- 30 a year of the turning piece between a small robot's wrist actuator and its tool.
- Datum: wrist axis, z = 0 at the tool's mounting face, up positive.
- Tool side: ISO 9409-1-31.5-4-M5, so four M5 on a 31.5 circle, the first at 0°, and a 20 mm centring. The tool's spigot is 3 high; its 3 mm locating pin stands on the same circle at 21°.
- Lip seal 42 x 52 x 4, running from z = 2 to 6.
- Two ball bearings, bore 40, z = 7 to 21.
- Actuator's output face at z = 21, with a 20 mm centring bore 2.5 deep and four M3 threads on a 30 circle, the first at 45°.
- Cables pass down the middle in a bush 11 across.
- Load: 6.4 N·m tilting, 8 N·m turning.

This is a short stepped disc, turned from 6061 bar; the bolt holes are drilled afterwards on the mill.

The seal runs on a 41.98 band, which is also the shoulder for the bearings. Bare 6061 is too soft for a lip seal: the lip wears a groove in it and then leaks. So the band is turned to 41.95, hard-anodised 0.03 thick, which brings it to 41.98, and polished, with all other faces masked. Above it the seat is 40.01, a light press for both inner rings. A 19.97 spigot, 2 high, centres the shaft in the actuator, and a 20 mm recess, 4 deep, centres the tool. An 11 mm bore takes the cable bush.

Two bolt patterns of almost the same circle have to share the face. The M5 threads stand at 0°, 90° and so on, and the M3 screws midway between them. The M3 heads are sunk 6 mm, so the tool covers them and sits flat. The locating pin's hole fits in the gap at 21°, with at least 1.7 mm of metal on both sides.

At 8 N·m each M3 joint passes 8/0.015/4 = 133 N, which clamping friction holds.

The part in CadQuery (millimetres):

```python
"""Wrist shaft, drawn at its height in the robot: the tool's mounting face, z = 0 in the brief, lies at z = 1124."""

import math
import cadquery as cq


PITCH = {2: 0.4, 2.5: 0.45, 3: 0.5, 4: 0.7, 5: 0.8, 6: 1, 8: 1.25, 10: 1.5}
TAP_DRILL = {2: 1.6, 2.5: 2.05, 3: 2.5, 4: 3.3, 5: 4.2, 6: 5, 8: 6.8, 10: 8.5}
CLEARANCE = {2: 2.4, 2.5: 2.9, 3: 3.4, 4: 4.5, 5: 5.5, 6: 6.6, 8: 9, 10: 11}
DRILL_POINT = 140
LEAD_IN = 0.4
PRESS = 0.01
WRIST_Z0, HEAD_TOP = 1126, 1124
SPIGOT_D = 20
WRIST_SEAL = (42, 52, 4)  # lip seal G 42 x 52 x 4
SEAL_BAND = WRIST_SEAL[0] - 0.05  # as turned; hard anodising 0.03 thick brings it to 41.98, then it is polished
WRIST_BEARING, WRIST_BEARING_Z = (40, 52, 7), WRIST_Z0 + WRIST_SEAL[2] + 1  # two 6808 thin-section bearings
WRIST_OUTPUT_Z = WRIST_BEARING_Z + 2 * WRIST_BEARING[2]
FLANGE_CIRCLE = 31.5  # bolt circle and 20 H7 centring of ISO 9409-1-31.5-4-M5


def blind(diameter, depth):
    """Drilled hole that ends in the drill's point."""
    point = diameter / 2 / math.tan(math.radians(DRILL_POINT / 2))
    return (
        cq.Workplane("XZ")
        .polyline([(0, 0), (diameter / 2, 0), (diameter / 2, depth), (0, depth + point)])
        .close()
        .revolve(360, (0, 0), (0, 1))
        .val()
    )


def tap(places, size, depth):
    """Blind threads, drilled three pitches deeper than they are tapped."""
    drilled = blind(TAP_DRILL[size], depth + 3 * PITCH[size])
    return places.eachpoint(lambda place: drilled.moved(place)), places.circle(size / 2).extrude(depth)


# seal band, bearing seat and output spigot
shaft = (
    cq.Workplane("XY", origin=(0, 0, HEAD_TOP))
    .circle(SEAL_BAND / 2)
    .extrude(WRIST_BEARING_Z - HEAD_TOP)
    .faces("<Z").edges().chamfer(1)
    .faces(">Z").workplane()
    .circle((WRIST_BEARING[0] + PRESS) / 2)
    .extrude(WRIST_OUTPUT_Z - WRIST_BEARING_Z)
    .faces(">Z").edges().chamfer(LEAD_IN)
    .faces(">Z").workplane()
    .circle((SPIGOT_D - 0.03) / 2)
    .extrude(2)
)

# bore and tool centring
shaft = (
    shaft.faces(">Z").workplane().hole(11)
    .faces(">Z").edges().chamfer(LEAD_IN)
    .faces("<Z").workplane().circle(SPIGOT_D / 2).cutBlind(-4)
    .faces("<Z").edges(cq.selectors.RadiusNthSelector(0)).chamfer(LEAD_IN)
)

# shaft screws, with their heads sunk in the mounting face
shaft = (
    shaft.faces("<Z").workplane()
    .polarArray(30 / 2, 45, 360, 4)
    .cboreHole(CLEARANCE[3], 6.2, 6)
)

# flange screws and dowel
mounting_face = cq.Workplane("XY", origin=(0, 0, HEAD_TOP))
drilled, threads = tap(mounting_face.polarArray(FLANGE_CIRCLE / 2, 0, 360, 4), 5, 10)
dowel = blind(3.02, 7).translate(cq.Vector(FLANGE_CIRCLE / 2, 0, HEAD_TOP))
dowel = cq.Workplane(obj=dowel).rotate((0, 0, 0), (0, 0, 1), 21)

result = shaft.cut(drilled).cut(threads).cut(dowel)
```
